A stub axle for a road wheel on a small tracked robot. It stands out from a 2 mm sheet rail through whose 4.3 mm hole it is held; take the rail's outer face as zero.

The wheel runs on two 624 ball bearings (4 x 13 x 5 mm, inner ring 6.9 mm outside). They fill 12.5 to 17.5 and 25.5 to 30.5, with a loose 8 mm spacer between their inner rings. The inner rings and spacer must be clamped as a stack without touching the outer rings. The wheel's back edge, 49 mm across, starts at 7, and its face is at 42.

At worst 19 N stands on the tyre, at 39, and 19 N drags it sideways 30 mm below. A worn wheel should come off together with its axle, by one screw worked from behind the rail. The robot lives indoors among dust and carpet fluff. Quantity: 16,000 a year.

Bending sizes this piece at the root of the journal: 19 N x (26 + 30) mm over 6.2 mm³ is about 172 MPa. Stainless 303 yields near 240, turns freely and needs no plating that would upset the bearing fit.

I turn it from 8 mm hexagon. The flats stay on next to the rail, where a thin spanner can hold the axle while its screw is tightened. An M4 thread, 8.5 mm deep, enters from the rail end.

A 6.5 mm collar ends at 12.5. It is smaller than the bearing's 6.9 mm inner ring, so it touches nothing else. The journal is 3.99 mm, which lets the bearings slide on. It stops 1.2 mm short of the outer bearing's face, with a 2.3 mm relief behind the thread, so a nut on the M3 stud clamps the rings and not a shoulder. The stud ends at 36, which leaves 1.5 mm beyond a 4 mm locknut.

CAD program (build123d, mm):

```python
"""Axle."""

import math
from build123d import *

DRAFT = 1
LEAD_IN = 0.4  # chamfer where one piece enters another
M3 = 3
M4 = 4
HUB_Z0 = 12.5
BEARING_W = 5
SPACER_L = 8
NUT_Z = HUB_Z0 + 2 * BEARING_W + SPACER_L
AXLE_AF, COLLAR_D, COLLAR_L, JOURNAL_D = 8, 6.5, 1.5, 3.99  # the 624's bore slides on the journal
M4_CORE, M4_TAP, M4_DRILL, RELIEF_D, RELIEF_W = 3.3, 8.5, 9.6, 2.3, 1.2
AXLE_BODY, JOURNAL_END, AXLE_L = HUB_Z0 - COLLAR_L, NUT_Z - RELIEF_W, NUT_Z + 5.5
HEX_LAND, HEX_CHAMFER = 0.3, 1  # the cone that takes the corners off a hexagon's ends


def lean(height, angle=DRAFT):
    """How far a drafted wall moves over that height."""
    return height * math.tan(math.radians(angle))


def section(*points):
    """Half section of a round piece, from (radius, z) corners; a third number rounds that corner."""
    with BuildSketch(Plane.XZ) as half:
        Polygon(*[point[:2] for point in points], align=None)
        for r, z, radius in (point for point in points if len(point) == 3):
            fillet(half.vertices().sort_by_distance((r, z, 0))[0], radius)
    return half.sketch


def m4_hole(mouth, way=1):
    """Half section of a blind M4 hole that begins at that z."""
    r, core, lead = M4 / 2, M4_CORE / 2, LEAD_IN / 2
    corners = [(0, 0), (r + lead, 0), (r, lead), (r, M4_TAP), (core, M4_TAP), (core, M4_DRILL), (0, M4_DRILL + lean(core, 31))]
    return section(*[(u, mouth + way * depth) for u, depth in corners])


def stud_profile():
    """Radius and z of the axle's turned end, from the tip of the M3 stud to the foot of the collar."""
    stud, journal, collar = M3 / 2, JOURNAL_D / 2, COLLAR_D / 2
    return [(stud - LEAD_IN, AXLE_L), (stud, AXLE_L - LEAD_IN), (stud, JOURNAL_END), (journal, JOURNAL_END - journal + stud),
            (journal, HUB_Z0), (collar, HUB_Z0), (collar, AXLE_BODY)]


def thread_relief():
    return section((RELIEF_D / 2, JOURNAL_END), (M3, JOURNAL_END), (M3, NUT_Z), (RELIEF_D / 2, NUT_Z))


def axle_profile():
    r = AXLE_AF / 2 - HEX_LAND
    return [*stud_profile(), (r, AXLE_BODY), (r + HEX_CHAMFER, AXLE_BODY - HEX_CHAMFER)]


r = AXLE_AF / 2 - HEX_LAND
with BuildPart() as axle:
    with BuildSketch():
        RegularPolygon(AXLE_AF / 2, 6, major_radius=False)
    extrude(amount=AXLE_L)
    revolve(section((0, 0), (0, AXLE_L), *axle_profile(), (r + HEX_CHAMFER, HEX_CHAMFER), (r, 0)), mode=Mode.INTERSECT)
    revolve(thread_relief(), mode=Mode.SUBTRACT)
    revolve(m4_hole(0), mode=Mode.SUBTRACT)

result = axle.part
```
